This is the horizontal member of a mesh guard at the back of a palletizing cell. One runs along the top of each frame and one along the bottom; with two frames a machine, that makes 48 a year.

The finished frame measures 2700 x 1220 mm outside and hangs between posts 2750 mm apart. Its uprights are 50 mm square tubes with a 3 mm wall. A welded mesh panel of 2600 x 1120 mm, with 3 mm wires, fills the inside and is fixed to all four members in the frame's middle plane.

Assume that someone leans on the middle of the rail with 500 N. The guard stands indoors in wood dust, and its corners should not collect it.

Outline and mesh leave 50 mm for the rail, so I use the same 50 x 50 x 3 mm S235 tube as the uprights. Sawing suits the job, since only the length and the two end cuts are needed.

Both ends are mitred at 45 degrees. The long edge is 2700 mm and the short edge 2600 mm, which matches the mesh. A mitre closes the tube ends at the corners, so no caps are needed and no dust gets in there. Dust still settles on the flat top of the lower rail, right into the corners, so that ledge must be brushed off whenever the cell is cleaned.

If the rail carried the 500 N alone between its ends, the moment would be 500 x 2700 / 4 = 338 N m. On about 7800 mm³ that is 43 MPa, with about 5 mm of bend. A 5 mm hole in the middle of one face vents the tube during welding. It stays open, so press a plastic plug into it after painting, or fine dust gets in.

CAD program (FreeCAD, mm):

```python
"""Rear guard rail."""

import FreeCAD as App
import Part
from FreeCAD import Vector

X, Y, Z = Vector(1, 0, 0), Vector(0, 1, 0), Vector(0, 0, 1)
VENT = 5  # lets the air out of a tube that is welded shut
POST_X = 4250
POST = 250
POST_FACE_X = POST_X - POST / 2
MID_POST = 120
MID_REAR_X = 1315
GUARD_GAP = 25
GUARD_WALL = 3
REAR_GUARD = (POST_FACE_X - MID_REAR_X - MID_POST / 2 - 2 * GUARD_GAP, 1220, 50)


def rounded_bar(long, wide, high, radius):
    """A bar along x, centred on the origin, with its long edges rounded."""
    bar = Part.makeBox(long, wide, high, Vector(-long / 2, -wide / 2, -high / 2))
    return bar.makeFillet(radius, [e for e in bar.Edges if e.BoundBox.XLength > long / 2])


def hollow(long, wide, high, wall, radius=None):
    """A cold-formed tube."""
    radius = radius or 2.5 * wall
    outer = rounded_bar(long, wide, high, radius)
    inner = rounded_bar(long, wide - 2 * wall, high - 2 * wall, radius - wall)
    return outer.cut(inner)


length = REAR_GUARD[0]
side = REAR_GUARD[2]

# the tube starts overlong and the mitres cut it to length
tube = hollow(length + 2 * side, side, side, GUARD_WALL)
mitres = [Vector(i * ((length - side) / 2 + k * side), k * side, -side) for i, k in ((-1, -1), (1, -1), (1, 1), (-1, 1))]
blank = Part.Face(Part.makePolygon(mitres + mitres[:1])).extrude(Z * (2 * side))
rail = tube.common(blank)
rail = rail.cut(Part.makeCylinder(VENT / 2, GUARD_WALL, Vector(0, 0, -side / 2), Z))

result = rail.removeSplitter()
Part.show(result)
```
